- Holds a sprayer tank's filler lid shut against its foam seal; opened many times a day with gloves on.
- Datum: the latch pin's centre, at the lid's front. x points inward to the lid, z up.
- The pin is 4 mm across, between two ears 30.8 mm apart on the lid.
- A ledge on the filler collar, 30 mm wide, has its underside at z -22. It runs from x -1 to the collar's wall at x 7.
- The lid's lip stands at x 5.6, between z -14 and -11.
- Above the lip the lid's side rises from x 7, leaning 2° inward, and rounds over with a 7 mm radius to its top at z 7.
- Under the latch, the tank's top lies at least 49 mm below the pin.
- Seal and sloshing liquid lift the lid with up to 100 N at the latch.
- Pesticide, sun, 0 to 40 °C.
- 4,000 a year.

With the pin straight above the ledge, the hook can bear almost exactly under the pin. The seal's push then has no lever to swing the latch open. The bearing face runs from x -1 to 1.4, and beyond it the hook slopes away as a lead-in.

The latch is one acetal moulding, 30 mm wide to fill the gap between the ears. Acetal turns on a steel pin without grease. The mould parts across the middle of the width, with 0.6° of draft to each side, so the whole hook profile is formed without slides. The pin's hole is 4.5 mm, narrowing slightly to the middle.

A 3 mm web joins pin and hook, passing 0.4 mm outside the ledge. It stands about 3 mm off the line of pull, so 100 N gives some 8 MPa, well within acetal's strength.

A thumb tab reaches 12 mm out from the web at the bottom, where a glove can pull it; 21 mm stay free between tab and tank. A short nose stands above the pin. It meets the lid's rounded edge after about 30° and stops the latch there; the hook is free of the ledge after 17°.

The part in CadQuery (millimetres):

```python
"""Lid latch. About its pin."""

import cadquery as cq

SEAT_DRAFT = 0.6  # degrees, on the latch's outline and in the pin's hole

LATCH_PIN = (-111, 31)
PIN_D = 4
CATCH_Z, CATCH_X, LATCH_W = 9, -112, 30  # the hook bears right under its pin, so the gasket's push doesn't turn it

hook, reach = CATCH_Z - LATCH_PIN[1], CATCH_X - LATCH_PIN[0]
corners = [
    (-4.4, 3.6), (1.6, 4.6), (3, 9), (5.6, 8.4), (4.2, 2), (4.2, -4.2),
    (reach - 0.4, -6), (reach - 0.4, hook), (1.4, hook), (6.4, hook - 3.4), (6.4, hook - 4.4),
    (-6, hook - 4.4), (-16.5, hook - 6), (-16.5, hook - 3.4), (-7, hook - 1.4), (-4.4, hook + 1),
]
corners.reverse()  # counterclockwise

shape = (
    cq.Sketch()
    .polygon(corners + corners[:1])
    .vertices(cq.selectors.NearestToPointSelector((-4.4, 3.6, 0)))
    .fillet(3)
    .reset()
    .vertices(cq.selectors.NearestToPointSelector((4.2, -4.2, 0)))
    .fillet(3)
    .reset()
)

# One half, drafted from the middle outwards; the pin's hole narrows inwards
pin_hole = (
    cq.Workplane("ZX", origin=(0, -LATCH_W / 2, 0))
    .circle((PIN_D + 0.5) / 2)
    .extrude(LATCH_W / 2, taper=SEAT_DRAFT)
)
latch = (
    cq.Workplane("XZ")
    .placeSketch(shape)
    .extrude(LATCH_W / 2, taper=SEAT_DRAFT)
    .cut(pin_hole)
    .mirror("XZ", union=True)
)

result = latch
```
